Four of these join an underwater vehicle's round hull to its side frames, two facing each other at each end. Measured from the hull's axis, the hull offers a groove 206.9 mm across and 25.8 mm wide; at the bow only, a 4 mm pin stands out 6 mm at mid-height. The frame offers two sockets, 25.8 × 26.4 mm and 3 mm deep, with floors 170 mm out and 152 mm above and below; an M5 bolt comes through each from outside. A cross bar with a foot 30 × 54 mm bolts to one face, 122 mm out, by two M5 at ±19.5 mm. M5 bolts for ballast (73 out, 104 down) and for a belly pod (66 out, 131 down) also pass through. At worst 310 N presses down 197 mm out. It lives in sea water, and 80 are needed a year.

The part must grip an anodised hull without scratching it or forming a galvanic couple. I cut it from 25.4 mm HDPE plate, which also floats. Such plate is commonly sold to about ±0.8 mm, and the groove and sockets leave only 0.4 mm, so it must be bought planed to 25.4 ± 0.2 mm.

It is half a ring, 207 mm in the bore and 232 mm outside, with two arms. Each half stops 1 mm short of the middle, so the bolts pull the ring tight before the halves meet. One end of the half has a cross hole for a barrel nut and the other a clear bolt hole, so the same piece, given half a turn about the hull's axis, makes both halves.

Threads in polyethylene would creep, so the arm bolts also pull on barrel nuts, in 10.2 mm holes 158 mm out. Each arm is about 23 mm deep at its neck, 105 mm out. There 310 × 92 = 28.5 N·m gives about 13 MPa, against roughly 25 at yield.

Free edges are rounded to 3 mm; those that bear on hull or frame stay square. Six pilot holes take cable clips.

CAD program (build123d, mm):

```python
"""Saddle."""

from math import radians, tan
from build123d import *

RING_W = 25.4
RING_BORE = 207
RING_D = 232
KEY_D = 4
KEY_L = 10
KEY_DEEP = 4
RAIL_Z = 152
BAR_BOLT_Z = 19.5
BAR_PAD_H = 54
BAR_FOOT_Y = 122
BAR_FOOT_W = 30
ARM_END = 170
ARM_H = 26
ARM_NUT_Y = 158
ARM_HOLE_END = 144
SADDLE_EDGE_R = 3
ARM = [(0, 96), (0, 127), (30, 127, 20), (66, 151, 30), (120, 162, 80), (ARM_END, RAIL_Z + ARM_H / 2), (ARM_END, RAIL_Z - ARM_H / 2), (90, 138, 30), (84, 84), (83, 70)]
LUG_GAP, LUG_BOLT_Z, LUG_T, LUG_ACCESS_D, LUG_NUT_Y, LUG_HOLE_END = 1, 118, 11, 10.5, 14, 27
BARREL_NUT_D = 10
ACCESSORY_Y, ACCESSORY_Z = 66, 131
PILOT_HOLE_D = 2.3
CLIP_PILOT_DEEP = 8
SADDLE_CLIPS = {"thruster": (88, 139, -54), "lamp": (125, 151, 90), "stern lamp": (52, 132, 126)}  # out, up, and the way from screw to cable
WEIGHT_Y = 73
WEIGHT_Z = 104
CLEAR = {3: 3.4, 4: 4.5, 5: 5.5}


def outline(points, plane=Plane.XY):
    """A sketch through the points (u, v) or (u, v, corner radius)."""
    if sum(a[0] * b[1] - b[0] * a[1] for a, b in zip(points, [*points[1:], points[0]])) < 0:
        points = points[::-1]
    with BuildSketch(plane) as sketch:
        Polygon(*[p[:2] for p in points], align=None)
        for p in points:
            if len(p) > 2:
                fillet(sketch.vertices().sort_by_distance((p[0], p[1], 0))[0], p[2])
    return sketch.sketch


def section(points):
    """The half section (radius, z) of a round piece."""
    return outline(points, Plane.XZ)


def turned(points):
    with BuildPart(mode=Mode.PRIVATE) as part:
        revolve(section(points), Axis.Z)
    return part.part


def rounds(plane, d, spots=((0, 0),)):
    with BuildSketch(plane) as sketch:
        with Locations(*spots):
            Circle(d / 2)
    return sketch.sketch


def slab(plane, w, h, r, spots=((0, 0),)):
    with BuildSketch(plane) as sketch:
        with Locations(*spots):
            RectangleRounded(w, h, r)
    return sketch.sketch


def drilled(d, deep):
    """The room of a blind drilled hole, from z = 0 down."""
    return turned([(0, 0), (d / 2, 0), (d / 2, -deep), (0, -deep - d / 2 / tan(radians(59)))])


SADDLE_HOLES = [(CLEAR[5], [(ACCESSORY_Y, -ACCESSORY_Z), (BAR_FOOT_Y, -BAR_BOLT_Z), (BAR_FOOT_Y, BAR_BOLT_Z), (ACCESSORY_Y, ACCESSORY_Z), (WEIGHT_Y, WEIGHT_Z), (WEIGHT_Y, -WEIGHT_Z)]),
                (BARREL_NUT_D + 0.2, [(LUG_NUT_Y, -LUG_BOLT_Z), (ARM_NUT_Y, -RAIL_Z), (ARM_NUT_Y, RAIL_Z)])]


def saddle_edge(x, y, side=1):
    """Where a hole enters the saddle's edge, halfway through its thickness."""
    return Plane((x, y, RING_W / 2), z_dir=(side, 0, 0))


SADDLE_BORES = [(saddle_edge(ARM_END, -RAIL_Z), CLEAR[5], ARM_END - ARM_HOLE_END), (saddle_edge(ARM_END, RAIL_Z), CLEAR[5], ARM_END - ARM_HOLE_END),
                (saddle_edge(LUG_GAP, -LUG_BOLT_Z, -1), CLEAR[5], LUG_HOLE_END - LUG_GAP), (saddle_edge(LUG_GAP, LUG_BOLT_Z, -1), CLEAR[5], LUG_T + 1),
                (saddle_edge(RING_BORE / 2, 0, -1), KEY_D + 0.2, KEY_L - KEY_DEEP + 1)]
LUG_ACCESS = saddle_edge(92, LUG_BOLT_Z)
SADDLE_PILOTS = [(y, side * z) for side in (-1, 1) for y, z, _ in SADDLE_CLIPS.values()]


def saddle_outline():
    """Half a clamp ring with two arms and a lug for the bar; x runs outward, y up."""
    with BuildSketch() as sketch:
        Circle(RING_D / 2)
        for side in (-1, 1):
            add(outline([(x, side * y, *r) for x, y, *r in ARM]))
        add(slab(Plane.XY, 2 * BAR_FOOT_W, BAR_PAD_H + 2, 8, [(BAR_FOOT_Y - BAR_FOOT_W / 2, 0)]))
        fillet([v for v in sketch.vertices() if v.X > 20 and abs(Vector(v).length - RING_D / 2) < 0.01], 8)
        Circle(RING_BORE / 2, mode=Mode.SUBTRACT)
        split(bisect_by=Plane.YZ.offset(LUG_GAP))
    return sketch.sketch


def free_edge(middle):
    """The saddle's edges are rounded except where they bear on something."""
    return LUG_GAP + 0.1 < middle.X < ARM_END - 0.1 and Vector(middle.X, middle.Y).length > RING_BORE / 2 + 0.1


with BuildPart() as saddle:
    extrude(saddle_outline(), amount=RING_W)
    fillet([e for face in saddle.faces().filter_by(Plane.XY) for e in face.edges() if free_edge(e @ 0.5)], SADDLE_EDGE_R)
    for d, spots in SADDLE_HOLES:
        extrude(rounds(Plane.XY, d, spots), amount=RING_W, mode=Mode.SUBTRACT)
    for seat, d, deep in SADDLE_BORES:
        extrude(rounds(seat, d), amount=1, mode=Mode.SUBTRACT)
        with Locations(seat):
            add(drilled(d, deep), mode=Mode.SUBTRACT)
    extrude(rounds(LUG_ACCESS, LUG_ACCESS_D), amount=LUG_GAP + LUG_T - LUG_ACCESS.origin.X, mode=Mode.SUBTRACT)
    with Locations(*[(x, y, RING_W) for x, y in SADDLE_PILOTS]):
        add(drilled(PILOT_HOLE_D, CLIP_PILOT_DEEP), mode=Mode.SUBTRACT)

result = saddle.part
```
